Three rectifiers in a power module lose 13 W together and need a heat sink in the fan's air, which flows along x. Datum: x from the module's rear end, y = 0 at the line of the board's and the lid's screws, z from the board's top.

- Rectifiers: insulated packages on the -y side at x = 42, 56 and 70. M3 screws at z = 16.1; the packages reach up to z = 19.4.
- Board: M3 screws come up at x = 22 and 64, 6.4 mm into the sink.
- Lid: rests on the sink at z = 31.4, with M3 screws at x = 37 and 60, 7 mm into it.
- Room: x = 15 to 79, y = -12.5 to 14.

All threads are in the sink. The module weighs under a kilogram and is handled by hand. 20,000 a year.

The section is the same along the air's path, so I extrude it in aluminium 6063-T6, saw it to 60 mm (x = 17 to 77), then drill and tap it.

An upright web 5 mm thick carries everything. M3 threads in its top and foot leave 1 mm of metal on each side; they are 8 mm deep in holes of 10.

Five fins reach 10 mm toward +y. They are 1.6 mm thick at 5.8 mm pitch, so the gaps are 4.2 mm wide and 2.4 times as deep, which a die can hold. The pitch puts the rectifiers' screws midway between two fins, and their threads can run right through the web. On the other side two 8 mm fins fit above the packages, with 4.6 mm to spare.

The surface comes to about 123 cm², against 44 for the bare web.

CAD program (CadQuery, mm):

```python
"""Low rail sink."""

import cadquery as cq

H = 41
T = 1
M3 = 3
M3_CORE = 2.5
SUNK_HOLE = 4.6
STANDOFF = 5
RECESS_DEEP = 2
PCB = 1.6
DECK = STANDOFF + PCB
SINK_H = H - T - RECESS_DEEP - DECK
WEB, FIN, FIN_PITCH, FIN_R = 5, 1.6, 5.8, 0.5
FINS_OUT, FINS_IN = (5, 10), (2, 8)  # count, reach
SINK_THREAD, SINK_DRILL, DEVICE_Z = 8, 10, SINK_H - FIN / 2 - 2.5 * FIN_PITCH

# x of the ends, of the cover's screws, of the board's screws and of the devices
start, end = 17, 77
top = (37, 60)
foot = (22, 64)
devices = {"D10": 70, "D14": 56, "D11": 42}

# In y and z; the devices lie on the web's -y face.
sink = (
    cq.Workplane("YZ", origin=(start, 0, 0))
    .rect(WEB, SINK_H, centered=(True, False))
    .extrude(end - start)
)
for way, (count, reach) in ((1, FINS_OUT), (-1, FINS_IN)):
    fins = (
        cq.Workplane("YZ", origin=(start, 0, 0))
        .pushPoints([(way * (WEB + reach) / 2, SINK_H - FIN / 2 - k * FIN_PITCH) for k in range(count)])
        .rect(reach, FIN)
        .extrude(end - start)
    )
    sink = sink.union(fins)
sink = sink.edges("|X").fillet(FIN_R)

# Holes for the cover, for the board, and through the web for the devices
cover_side = cq.Workplane("XY", origin=(0, 0, SINK_H))
board_side = cq.Workplane(cq.Plane(origin=(0, 0, 0), xDir=(1, 0, 0), normal=(0, 0, -1)))
device_side = cq.Workplane("XZ", origin=(0, -WEB / 2, 0))

sink = (
    sink.copyWorkplane(cover_side)
    .pushPoints([(x, 0) for x in top])
    .cboreHole(M3_CORE, M3, SINK_THREAD, SINK_DRILL)
    .copyWorkplane(board_side)
    .pushPoints([(x, 0) for x in foot])
    .cboreHole(M3_CORE, M3, SINK_THREAD, SINK_DRILL)
    .copyWorkplane(cover_side)
    .pushPoints([(x, 0) for x in top])
    .cskHole(M3, SUNK_HOLE, 90, T)
    .copyWorkplane(device_side)
    .pushPoints([(x, DEVICE_Z) for x in devices.values()])
    .hole(M3, WEB)
)

result = sink
```
